Inside a robot's wrist, torque has to cross from one shaft to a parallel one 220 mm away, at the same speed and in the same direction. An idler midway, 110 mm from each shaft, will take whatever teeth you choose. This note is for the gear on the shafts: four per robot, 1,600 a year.

The shaft's seat is 20.03 mm across and 20 mm long, above a shoulder of at least 25 mm. It holds a key 6 mm wide and 16 long that stands 2.5 mm proud. The shoulder is 4 mm above the floor of the gear room. The room is 30 mm high and leaves at least 63 mm round the shaft's axis.

Peak torque is 62 Nm and top speed 3,230 rpm. The gear runs in oil. We can hob and harden teeth but not grind them.

Equal speed needs equal gears on both shafts. With an idler of the same size, 110 mm centres give a pitch diameter of 110 mm. Module 2.5 with 44 teeth gives exactly that, without profile shift. The tips reach 115 mm, which leaves 5.5 mm to the wall.

The gear is 20 mm wide, like its seat, and ends 6 mm below the room's roof. At 62 Nm the teeth carry 62 / 0.055 = 1,130 N, which bends their roots with roughly 55 MPa. That is little for case-hardened 16MnCr5; the hard skin is there for wear.

The blank is a plain disc: turned, broached for the key, hobbed and hardened. The bore is ground afterwards to 20 mm, so the gear sits 0.03 mm tight and runs true. That is a press fit, which would take roughly 20 kN cold, so don't drive the gear on. Heat it to 180 °C: the bore grows by 0.037 mm, and the skin stays hard. That alone leaves a gap of 0.007 mm, in which the gear would seize halfway, so chill the shaft's end with dry ice as well. At −60 °C the seat is 0.015 mm thinner, and the gap is 0.022 mm. Wipe off the frost and push the gear home in one go. The flanks stay as hobbed, with each tooth 0.15 mm thinner to allow for hardening; with an idler cut alike, each mesh has 0.3 mm of backlash. At 18.6 m/s they will be heard; that is the price of not grinding.

CAD program (CadQuery, mm):

```python
"""Cheek gear."""

import math
import cadquery as cq

LEAD = 0.5  # lead-in chamfer

# Involute teeth of 20 degrees, one of them on +x
module = 2.5
teeth = 44
width = 20
backlash = 0.15
radius = module * teeth / 2
outside = module * (teeth + 2)

bore = 20

# Keyway for a DIN 6885 parallel key, on the +x side
key_width = 6
key_height = 6
key_depth = 3.5
reach = bore / 2 - key_depth + key_height + 0.3

pressure = math.radians(20)
base, root, tip = radius * math.cos(pressure), radius - 1.25 * module, outside / 2


def polar(radius, angle):
    return radius * math.cos(math.radians(angle)), radius * math.sin(math.radians(angle))


def flank(r, tooth, way):
    roll = math.acos(min(1, base / r))
    half = (math.pi * module / 2 - backlash) / (2 * radius) + math.tan(pressure) - pressure - math.tan(roll) + roll
    return polar(r, 360 * tooth / teeth + way * math.degrees(half))


radii = [root + (tip - root) * k / 5 for k in range(6)]
outline = cq.Workplane("XY").moveTo(*flank(root, 0, -1))
for k in range(teeth):
    outline = (
        outline
        .spline([flank(r, k, -1) for r in radii[1:]], includeCurrent=True)
        .lineTo(*flank(tip, k, 1))
        .spline([flank(r, k, 1) for r in radii[-2::-1]], includeCurrent=True)
    )
    if k < teeth - 1:
        outline = outline.lineTo(*flank(root, k + 1, -1))
gear = outline.close().extrude(width)

# Turned blank; its outer chamfers run on past the tooth tips
over = 1
blank = (
    cq.Workplane("XZ")
    .polyline([
        (bore / 2 + LEAD, 0),
        (tip - LEAD, 0),
        (tip + over, LEAD + over),
        (tip + over, width - LEAD - over),
        (tip - LEAD, width),
        (bore / 2 + LEAD, width),
        (bore / 2, width - LEAD),
        (bore / 2, LEAD),
    ])
    .close()
    .revolve(360, (0, 0, 0), (0, 1, 0))
)

keyway = cq.Workplane("XY").box(reach, key_width, width, centered=(False, True, False))

result = gear.intersect(blank).cut(keyway)
```
